Power adapters sit in holders that hook into a steel deck. We need the small catch that keeps a hooked foot from sliding out again. Two act on each holder, and a forward pull of 5 to 40 N must free it.

The deck is 1.5 mm steel with up to 0.1 mm of paint a face. Datum: the front edge of an opening 9 mm wide, at the deck's top; measure to the rear and down. A steel tongue 4 mm wide points forward from the opening's rear edge, from 18.5 to 13.5 mm. The foot, 5 mm long and 1 mm thick, drops in ahead of the tongue and slides back under it. Ahead of the edge, a slot 9 mm wide runs from 4.0 to 6.8 mm and is free for fixing the latch.

Nothing may hang lower than 5.5 mm. It is warm beside the adapters, and plastics must be V-0. 24,000 a year.

A one-piece moulding can be clamp and spring together. PC-ABS V0 meets the fire class and keeps its stiffness in warm air.

Two jaws grip the opening's front edge, and a barb 0.6 mm high snaps up into the slot. The throat is 1.8 mm at its root, which leaves room for paint, and closes to 1.5 mm at the barb. The jaw therefore presses on the sheet and the clip cannot rock.

A leaf runs back to 13.7 mm and ends in a ridge 1 mm high. The foot presses the ridge down about 0.8 mm, slides under the tongue, and the ridge rises once it has passed. The strain is about 1.5 x 1.2 x 0.8 / 10.5² = 1.3 %. Pressed down, the leaf still stays within 5 mm of the deck's top.

The ridge's rear flank slopes at 40 degrees, so a pull rides over it. I estimate 18 N a holder, to be tested. The profile is constant over 7.5 mm, parted in the middle, with 0.5 degree draft.

The model, in CadQuery:

```python
"""Clip. Grips the front edge of an opening. The ridge on its leaf rises behind a holder's foot."""

from math import radians, tan
import cadquery as cq

SHEET = 1.5
CATCH_L = 2.8
CATCH_Y = -5.4
CLIP_W, CLIP_T, CLIP_LEG, CLIP_LEAF, CLIP_TIP = 7.5, 1.2, 6.5, 13.7, 0.8
CLIP_JAW, CLIP_R, BARB, BARB_L, BARB_PLAY, DRAFT = 8.5, 0.6, 0.6, 2.2, 0.4, 0.5  # lower jaw and barb
THROAT_R = 0.3  # root radius of the throat, and its room for the coat
THROAT = SHEET + THROAT_R  # it closes to the bare sheet at the barb, so that the jaw presses on the coat and the clip can't rock
HOLDER_T, RIDGE_H, RIDGE_TOP, RIDGE_L, RIDGE_ANGLE = 1, 1, 0.5, 4, 40  # a holder's foot, as long as the tongue, and its detent

catch, under, low = CATCH_Y + CATCH_L / 2 - BARB_PLAY, -THROAT - CLIP_T, -THROAT - HOLDER_T
crest, knee = CLIP_LEAF - RIDGE_H / tan(radians(RIDGE_ANGLE)), CLIP_LEAF - RIDGE_L
profile = (
    cq.Sketch()
    .polygon([(0, 0), (0, -THROAT), (catch, -SHEET), (catch, BARB - SHEET), (catch - BARB, BARB - SHEET), (catch - BARB_L, -THROAT),
              (-CLIP_JAW, -THROAT - BARB), (-CLIP_JAW, under), (0, under), (knee, low - CLIP_T), (CLIP_LEAF, low - CLIP_TIP),
              (CLIP_LEAF, low), (crest, low + RIDGE_H), (crest - RIDGE_TOP, low + RIDGE_H), (knee, low),
              (CLIP_T, -THROAT), (CLIP_T, CLIP_T), (-CLIP_LEG, CLIP_T), (-CLIP_LEG, 0), (0, 0)])
    .vertices(cq.selectors.BoxSelector((CLIP_T / 2, -2 * THROAT, -1), (2 * CLIP_T, 2 * CLIP_T, 1)))
    .fillet(CLIP_R)
    .reset()
    .vertices(cq.selectors.NearestToPointSelector((0, -THROAT, 0)))
    .fillet(THROAT_R)
    .reset()
)

# the draft narrows the profile from the middle to both sides, with its corners kept sharp
middle = profile.faces().val().outerWire()
side = middle.offset2D(-CLIP_W / 2 * tan(radians(DRAFT)), "intersection")[0].moved(cq.Location((0, 0, CLIP_W / 2)))
half = cq.Solid.makeLoft([middle, side], True).moved(cq.Plane.named("YZ").location)

result = cq.Workplane(obj=half).mirror("YZ", union=True)
```
